- Clamps the middle of a rubber diaphragm to the rod of a small vacuum pump, and must not let air past. Datum: the top of the clamped rubber, on the rod's axis.
- Diaphragm: hub 1.2 thick when free, with a 6 mm hole. It seals when squeezed by 15 to 20%. It is flat to diameter 15, then curves up round the clamp with an inside radius of 1.5, to diameter 18.
- Under it: a support disc 2 thick with a 3.2 hole, then the rod with an M3 thread 6.5 deep.
- Above: at the top of the stroke the chamber's ceiling is 2.7 away. Any space left over costs vacuum. The rod rocks as it strokes, up to 4.7° each way: the crank's throw is 2, and its pin is 24.5 below the middle of the clamped rubber, which stays on the axis.
- Load: 27 N of pull, 5,000 times a minute.
- It is fitted from above with a hand tool.
- 1,000 a year.

A screw with a loose washer would leave a leak path under its head, so head, boss and stud are one closed piece, turned from stainless 303.

The head is 18 across with a lower edge of R1.5, which fits the diaphragm's curve and gives it no sharp edge to bend over. It is 2.2 thick and so has 0.5 to spare under the ceiling at the top of the stroke, which keeps the dead space small. The rim comes closer, because the rod rocks: 20° of crank from the top, a tilt of 1.6° lifts it by 9 x sin 1.6° = 0.25, while the head has dropped by 0.13. That leaves 0.38, and the rim still clears.

A boss 6 across and 1 long fills the rubber's hole and seats on the support disc. The rubber is pressed from 1.2 to 1.0, a squeeze of 17%, however hard the piece is tightened. The M3 stud goes 7 beyond the boss: 2 through the disc and 5 into the rod. Its stress area of 5 mm² sees 27 / 5 = 5.4 MPa, small enough for endless cycles. A slot 0.9 deep takes a screwdriver.

CAD program (FreeCAD, mm):

```python
"""Retainer. One closed piece, so that no air passes; its boss seats on the support disc and limits the diaphragm's squeeze."""

import FreeCAD as App
import Part
from FreeCAD import Vector

HUB_SEAT = 1
RETAINER_D = 18
RETAINER_T = 2.2
RETAINER_R = 1.5
RETAINER_BOSS_D = 6
RETAINER_STUD = 7
RETAINER_SLOT = (9, 1.5, 0.9)


def rims(shape, z):
    return [e for e in shape.Edges if abs(e.CenterOfMass.z - z) < 1e-3]


disc = Part.makeCylinder(RETAINER_D / 2, RETAINER_T)
disc = disc.makeFillet(RETAINER_R, rims(disc, 0))

boss = Part.makeCylinder(RETAINER_BOSS_D / 2, HUB_SEAT, Vector(0, 0, -HUB_SEAT))

stud_length = HUB_SEAT + RETAINER_STUD
stud = Part.makeCylinder(3 / 2, stud_length, Vector(0, 0, -stud_length))
stud = stud.makeChamfer(0.4, rims(stud, -stud_length))

retainer = disc.fuse(boss).fuse(stud).removeSplitter()

length, width, depth = RETAINER_SLOT
r = width / 2
x = length / 2 - r
z = RETAINER_T - depth
slot = Part.Wire([
    Part.LineSegment(Vector(-x, -r, z), Vector(x, -r, z)).toShape(),
    Part.Arc(Vector(x, -r, z), Vector(x + r, 0, z), Vector(x, r, z)).toShape(),
    Part.LineSegment(Vector(x, r, z), Vector(-x, r, z)).toShape(),
    Part.Arc(Vector(-x, r, z), Vector(-x - r, 0, z), Vector(-x, -r, z)).toShape(),
])
retainer = retainer.cut(Part.Face(slot).extrude(Vector(0, 0, depth + 1)))

result = retainer
Part.show(result)
```
